At the tail end of each of a drone's two booms, a tube of 25 mm outside and 23.4 mm bore, an 18 mm tube that carries a fin must be held centrally over 40 mm of depth; 48 joints are made a year, bonded for good and exposed to rain. A 3 mm dowel pins both tubes together 20 mm inside the boom's end and sets the fin's angle. On landing, 41 N upward at the fin's foot acts 54 mm to the side of the boom and 12 N sideways acts 167 mm below it, so the joint carries up to 4.2 N m of torque.

The gap between the tubes is 2.7 mm all round, and the filler has to centre one in the other, give glue a large area and let the dowel through. Printed in nylon powder, it comes out to size, with its flange and cross hole, and needs no machining.

The sleeve is 40 mm long, 23.1 mm outside and 18.3 mm in the bore, so each glue line is 0.15 mm. The inner bond has 2,260 mm² at 9 mm radius, and 4.2 N m shears it at only 0.21 MPa. The dowel is there for the angle more than for strength.

A flange, 25 mm across and 2 mm thick, stops on the boom's end. It sets the depth and covers the cut edge. The cross hole is 3.3 mm, so the tubes guide the dowel and the nylon does not. Chamfers of 0.5 mm at the ends help both parts to start.

CAD program (build123d, mm):

```python
"""Stub bush. Bonded between boom and stub; its flange stops on the boom's end."""

from build123d import *

BUSH_PLAY = 0.15
DOWEL_D = 3
BOOM_D = 25
BOOM_WALL = 0.8
BOOM_Y = (-353, 712)
STUB_D, STUB_IN, BUSH_FLANGE = 18, 40, 2  # the thinner tube that carries a fin
STUB_PIN_Y = BOOM_Y[1] - STUB_IN / 2
BASE = (Align.CENTER, Align.CENTER, Align.MIN)
TOP = (Align.CENTER, Align.CENTER, Align.MAX)

with BuildPart() as bush:
    Cylinder(BOOM_D / 2 - BOOM_WALL - BUSH_PLAY, STUB_IN, align=TOP)
    Cylinder(BOOM_D / 2, BUSH_FLANGE, align=BASE)
    Hole(STUB_D / 2 + BUSH_PLAY)
    ends = bush.edges().filter_by(GeomType.CIRCLE).group_by(Axis.Z)
    chamfer(ends[0] + ends[-1], 0.5)
    with Locations(Plane.XZ), Locations((0, STUB_PIN_Y - BOOM_Y[1])):
        Hole(DOWEL_D / 2 + BUSH_PLAY)

result = bush.part
```
